The lid of a welded oil tank is screwed down along both ends of the tank. This part gives the screws their thread and carries the lid's seal at one end.

- Fits inside the tank's 3 mm steel end wall, between two side flanges 330 mm apart, with its top level with the rim.
- Three M8 screws, at the middle and 130 mm to each side, on a line 12.5 mm from the wall's inner face. They reach 8 mm below the rim, and each has a bonded seal under its head.
- The seal needs a flat land from the wall to 25 mm inward.
- The whole filled unit, up to 110 kg, may hang from the lid's six screws.
- Oil mist inside, workshop air outside.
- It becomes a fixed part of the tank, which is welded up and then coated.
- 800 a year.

A straight strip does all of this, so I saw it from 25 × 8 mm flat bar in S235, which welds to the tank without trouble. Its 330 mm length fills the gap between the flanges, and its 25 mm width is the seal's land.

The 8 mm thickness gives M8 one diameter of thread, all that the screws can reach. That thread has roughly 150 mm² in shear, so even the whole 1.1 kN on one screw is only about 7 MPa.

The three holes go right through, which lets the tap run out and the chips fall through. Oil mist can climb the threads, but the bonded seals under the screws' heads stop it there. The holes are drilled and tapped after welding: heat would pull a finished row of holes out of line, and spatter would spoil the threads. The chips land in the tank, so they are cleaned out, and the threads plugged, before it is coated.

The model, in build123d:

```python
"""Flange bar."""

import math
from collections import namedtuple
from build123d import *

Thread = namedtuple("Thread", "d pitch core")
Cut = namedtuple("Cut", "tool at way d depth pitch", defaults=[0])  # drill, flat, ream, bore, lead or tap
M8 = Thread(8, 1.25, 6.8)
DOWN = (0, 0, -1)
TANK_W = 380
FLANGE = 25
BAR_T = 8
BAR_L = TANK_W - 2 * FLANGE
LID_SCREW_XS = (-130, 0, 130)
POINT = 1 / (2 * math.tan(math.radians(59)))  # height of a drill's point, in diameters


def tapped(at, way, thread, depth, drilled):
    return [Cut("drill", at, way, thread.core, drilled), Cut("tap", at, way, thread.d, depth, thread.pitch)]


def lead_mouth(cut):
    return cut.d + 2 * cut.depth * math.tan(math.radians(30))


def drillings(cuts):
    """The metal that a list of holes takes away."""
    holes = [Solid.make_cone(lead_mouth(c) / 2, c.d / 2, c.depth, Plane(c.at, z_dir=c.way)) if c.tool == "lead"
             else Solid.make_cylinder(c.d / 2, c.depth, Plane(c.at, z_dir=c.way)) for c in cuts]
    return holes + [Solid.make_cone(c.d / 2, 0, c.d * POINT, Plane(c.at, z_dir=c.way).offset(c.depth)) for c in cuts if c.tool == "drill"]


BAR_CUTS = [c for x in LID_SCREW_XS for c in tapped((x, 0, 0), DOWN, M8, BAR_T + 3, BAR_T + 5)]

with BuildPart() as bar:
    Box(BAR_L, FLANGE, BAR_T, align=(Align.CENTER, Align.CENTER, Align.MAX))
    add(drillings(BAR_CUTS), mode=Mode.SUBTRACT)

result = bar.part
```
